Cardboard dust must stay out of a robot's wrist joint, at the flat seam between its cast body and its plastic cap.

Looking on the seam, from the joint's axis, in mm:
- Body and cap share one outline: two half circles of radius 57, about (0, 0) and (-29, 0), joined by straight lines.
- The body's wall is 5 thick, the cap's 3, flush with it outside.
- Four M4 screws at (41, ±27.5) and (-64, ±35) stand in round bosses of radius 7. Round each screw a spigot of the cap, about Ø7.5, passes the seam and stops on the body.
- With the spigots seated, the gap is 1.35.
- The cap is thin plastic and may bow if the seal is stiff.
- The cap comes off for service, and the seal should survive that.
- 5 to 40 °C, no pressure.
- 600 a year.

A soft seal suits a thin plastic cap, since rubber would bow it between the screws. I take closed-cell foam, which lets no dust through its body. A 2 mm sheet in a 1.35 mm gap is squeezed by a third: enough to follow a cast and milled face, and little enough to recover when the cap is taken off.

The spigots set the gap, so the foam needs no control of its own when the screws are tightened.

The outline stays 0.3 mm inside the joint's, so that no edge shows. The rim is 4.7 mm wide and covers the body's wall. The cap's thinner wall squeezes only the outer 2.7 mm of it, which is enough against dust without pressure. At the screws it widens into lobes of 7.5 mm radius over the bosses, with 8.8 mm holes that clear the spigots. The lobes also hold the ring in place during fitting, but with 0.6 mm of play round the spigots: it must be centred by eye before the screws are tightened, or its edge can stand out by 0.3 mm.

At 600 a year it is cut from sheet by laser, with no die to pay for. The foam must therefore be EPDM with no neoprene in it, which gives off hydrogen chloride in the beam.

The model, in build123d:

```python
"""Small gasket."""

import math
from dataclasses import dataclass
from functools import cache
from build123d import *

GAP = 1
OUTPUT_NIP = 0.03
GASKET_T = 2
HEAT_T = 8
HEAT_GAP = 3
READER_T = 2.5
READER_SEAT = 1
ENCODER_T = 4
ENCODER_GAP = 0.5


@dataclass(frozen=True)
class Gear:
    """A strain wave cup set of a standard frame size; the circular spline takes 12 screws and the boss 8"""
    size: int
    d: float  # circular spline
    width: float
    pcd: float
    thread: int
    screw: int
    pitch_d: float
    cup: float  # from the boss's face to the circular spline
    boss: float
    bore: float
    boss_pcd: float
    boss_screw: tuple  # thread, length
    boss_pins: tuple  # two diamond pins: diameter, circle

    wall = property(lambda g: 0.012 * g.pitch_d)
    boss_t = property(lambda g: round(7 * g.wall, 1))


@dataclass(frozen=True)
class Joint:
    """One size of joint. z runs from the housing's output end to its cap, and the branch points along +x."""
    name: str
    r: float  # housing
    wall: float
    length: float  # with the cap
    branch_z: float
    branch_l: float
    seam_z: float  # the cap's seam on the axis
    seam_slope: float
    cap_edge: float
    cap_screws: tuple
    boss_r: float
    marks: tuple  # zero marks: angle and height on the housing, angle on the socket
    plug: tuple  # place and outward direction
    # From here to the torque: the inside
    gear: Gear
    roller: tuple  # crossed roller bearing: bore, diameter, width, rollers' circle
    flange: tuple  # of the gear case: diameter, thickness, bolt circle, screws, thread, screw length
    body: tuple  # of the gear case: diameter, the housing's throat
    case_pin: int  # the two pins between gear case and housing
    cord: float  # of the gear room's O-rings
    lip: tuple  # of the bearing ring: thickness, step for the screw heads
    output: tuple  # bolt circle, screws, thread, screw length, dowel
    collar: tuple  # of the output flange: diameter, thickness
    seal: tuple  # shaft, housing, width
    socket: tuple  # diameter, depth, rim of the hub, radial screws, thread, screw length, dowel
    web: float  # of the hub
    motor: tuple  # diameter, stack, air gap diameter, rotor bore, end winding, slots, poles
    can: tuple  # diameter, shield thread
    front: tuple  # rotor bearings: bore, diameter, width
    bearing: tuple
    spring: tuple  # wave spring behind the rear one: diameter, bore, thickness, fitted and free height, newtons
    shaft_bore: float
    brake: tuple  # diameter, length, thread
    tube: tuple  # diameter, bore
    tube_seal: tuple  # diameter, width
    tube_bearing: tuple  # bore, diameter, width
    reader: float  # diameter of the encoder's
    span: float  # of the heat plate
    wires: tuple  # diameters of a power core, the bus cable and a motor core
    leads: tuple  # angles at which the motor's cores leave the end shield
    lane: float  # radius at which the harness passes the motor
    torque: tuple  # continuous, peak
    lug: tuple = None  # cable lug: height of its flat over the axis, corner radius
    bulge: float = 0
    blend: float = 0  # between barrel and branch
    crease: float = 0  # the cap's top falls away from this x
    branch_flange: tuple = None  # pilot, bolt circle, thread, dowel
    branch_step: float = 1  # the branch's radius is so much under the barrel's
    round_pins: int = 1  # of each pair in gear case and socket; the rest are diamond pins

    kind = property(lambda j: "Small" if j.bulge else "Large")  # the elbow takes the large encoder, tube bearing and wave spring
    branch_r = property(lambda j: j.r - j.branch_step)
    ring_z = property(lambda j: j.seal[2] + 1 + j.flange[4] - j.lip[1])
    roller_z = property(lambda j: j.ring_z + j.lip[0])
    roller_end = property(lambda j: j.roller_z + j.roller[2])
    out_z = property(lambda j: j.roller_z - RIM)  # the hub's face
    flange_z = property(lambda j: j.out_z + OUTPUT_NIP)  # the output flange's
    case_z = property(lambda j: j.roller_end - RIM)
    seat_z = property(lambda j: j.case_z + j.flange[1])
    seat_end = property(lambda j: j.seat_z + 3.5 * j.flange[4])
    boss_z = property(lambda j: j.roller_end + j.collar[1] + 1)  # the flexspline's boss
    spline_z = property(lambda j: j.boss_z + j.gear.cup)
    back_z = property(lambda j: j.spline_z + j.gear.width)
    front_z = property(lambda j: j.back_z + 2.5)
    floor_z = property(lambda j: j.front_z + j.front[2])
    stack_z = property(lambda j: j.floor_z + 1 + j.motor[4])
    stack_end = property(lambda j: j.stack_z + j.motor[1])
    can_end = property(lambda j: j.stack_end + j.motor[4] + 6)
    bearing_z = property(lambda j: j.can_end - 2)
    spring_z = property(lambda j: j.bearing_z + j.bearing[2])
    shim_z = property(lambda j: j.spring_z + j.spring[3])
    shield_end = property(lambda j: j.spring_z + 5)
    brake_end = property(lambda j: j.shield_end + j.brake[1])
    disc_end = property(lambda j: j.brake_end + 1.5)  # of the brake disc's hub
    shaft_end = property(lambda j: j.disc_end + ENCODER_T)
    shoulder_z = property(lambda j: j.shaft_end + GAP)  # on the cable tube
    reader_z = property(lambda j: j.shoulder_z + ENCODER_T + ENCODER_GAP)
    heat_z = property(lambda j: j.reader_z + READER_T - READER_SEAT)
    board_z = property(lambda j: j.heat_z + HEAT_T + HEAT_GAP)
    gland = property(lambda j: round(0.76 * j.cord, 1))  # depth of an O-ring's seat
    room_r = property(lambda j: round(j.gear.pitch_d / 2 + 1.2))  # round the flexspline
    spline_ring = property(lambda j: 2 * j.room_r + 1)  # bores of the O-rings
    throat_ring = property(lambda j: math.ceil(j.body[0]))
    tail_d = property(lambda j: j.bearing[0] - 1)  # the rotor shaft behind its bearing
    nose_d = property(lambda j: j.front[0] - 2)  # the rotor shaft in the wave generator
    tube_z = property(lambda j: j.out_z - j.web + 2)


SMALL = Joint(  # the tube's bearing is the inch size R1212
    "Small", r=57, wall=5, length=208, branch_z=103, branch_l=80, seam_z=165, seam_slope=0, cap_edge=9, bulge=29, blend=8,
    cap_screws=((41, 27.5), (-64, 35), (-64, -35), (41, -27.5)), boss_r=7, marks=(180, 11, 180), plug=((-86, 0, 87), (-1, 0, 0)),
    gear=Gear(25, d=85, width=10, pcd=75, thread=4, screw=35, pitch_d=63.5, cup=21.8, boss=40, bore=20, boss_pcd=30, boss_screw=(6, 20), boss_pins=(4, 34)),
    roller=(60, 90, 13, 74.2), flange=(104, 6, 97, 12, 3, 25), body=(87.4, 88), case_pin=4, cord=1, lip=(3, 0), output=(50, 8, 5, 25, 4),
    collar=(66.5, 5), seal=(85, 105, 10), socket=(100, 16, 13, 8, 4, 12, 5), web=10, motor=(70, 18, 51, 40, 5, 18, 20), can=(82, 3), front=(25, 37, 7),
    bearing=(20, 32, 7), shaft_bore=15, brake=(56, 20, 3), tube=(14, 11), tube_seal=(20, 3), tube_bearing=(12.7, 19.05, 5), reader=60, span=98,
    spring=(31.6, 26.4, 0.4, 1.6, 3, 50), wires=(3.3, 4, 2.2), leads=(176, 188, 200), lane=46, torque=(130, 229), round_pins=0)
RIM = 3
UP = (0, 0, 1)


def polar(r, angle, z=0):
    return Vector(r * math.cos(math.radians(angle)), r * math.sin(math.radians(angle)), z)


def drill(holes):
    """Cuts the holes in the part that is being built."""
    add([h.solid() for h in holes], mode=Mode.SUBTRACT)


def hull(circles, z=0):
    """The outline stretched round circles (x, y, radius), taken anticlockwise."""
    normals, edges = [], []
    for (x0, y0, r0), (x1, y1, r1) in zip(circles, circles[1:] + circles[:1]):
        normals.append(math.degrees(math.atan2(y1 - y0, x1 - x0) - math.acos((r0 - r1) / math.hypot(x1 - x0, y1 - y0))))
    for k, (x, y, r) in enumerate(circles):
        centre, (x1, y1, r1), start = Vector(x, y, z), circles[(k + 1) % len(circles)], normals[k - 1]
        sweep = (normals[k] - start) % 360
        edges.append(Edge.make_three_point_arc(*(centre + polar(r, start + sweep * t) for t in (0, 0.5, 1))))
        edges.append(Edge.make_line(centre + polar(r, normals[k]), Vector(x1, y1, z) + polar(r1, normals[k])))
    return Face(Wire(edges))


def cut_edges(sheet):
    """The edges of a flat sheet's outline, windows and slots, on both of its sides; round holes keep theirs."""
    return [e for side in sheet.faces().filter_by(Plane.XY) for e in side.edges() if not e.is_closed]


def plate(outline, thickness, holes=(), edge=0):
    with BuildPart() as part:
        extrude(outline, amount=thickness, dir=UP)
        if edge:
            chamfer(cut_edges(part), edge)
        if holes:
            drill(holes)
    return part.part


def seam_plane(j, lift=0):
    return Pos(0, 0, j.seam_z) * Rot(0, -j.seam_slope, 0) * Pos(0, 0, lift)


def cap_outline(j, inset, z):
    """Section of housing and cap at the seam: a barrel with a squared cable lug, or with a bulge."""
    if j.bulge:
        return hull([(0, 0, j.r - inset), (-j.bulge, 0, j.r - inset)], z)
    flat, corner = j.lug
    return hull([(0, 0, j.r - inset), (flat - corner - 1.5, corner - j.r, corner - inset), (flat - corner, 0, corner - inset)], z)


@cache
def gasket_blank(j):
    """The body's wall and screw bosses on the seam, with holes for the cap's spigots."""
    def on_seam(inset):
        prism = Solid.extrude(cap_outline(j, inset, 0), (0, 0, 2 * j.length)).moved(seam_plane(j).inverse())
        return (Face.make_rect(400, 400) & prism).face()
    centres = [(x / math.cos(math.radians(j.seam_slope)), y) for x, y in j.cap_screws]
    with BuildSketch() as blank:
        add(on_seam(0.3))
        with BuildSketch(mode=Mode.SUBTRACT):
            add(on_seam(j.wall))
            with Locations(*centres):
                Circle(j.boss_r + 0.5, mode=Mode.SUBTRACT)
        with Locations(*centres):
            Circle(4.4, mode=Mode.SUBTRACT)
    return blank.sketch


j = SMALL

result = plate(gasket_blank(j), GASKET_T)
```
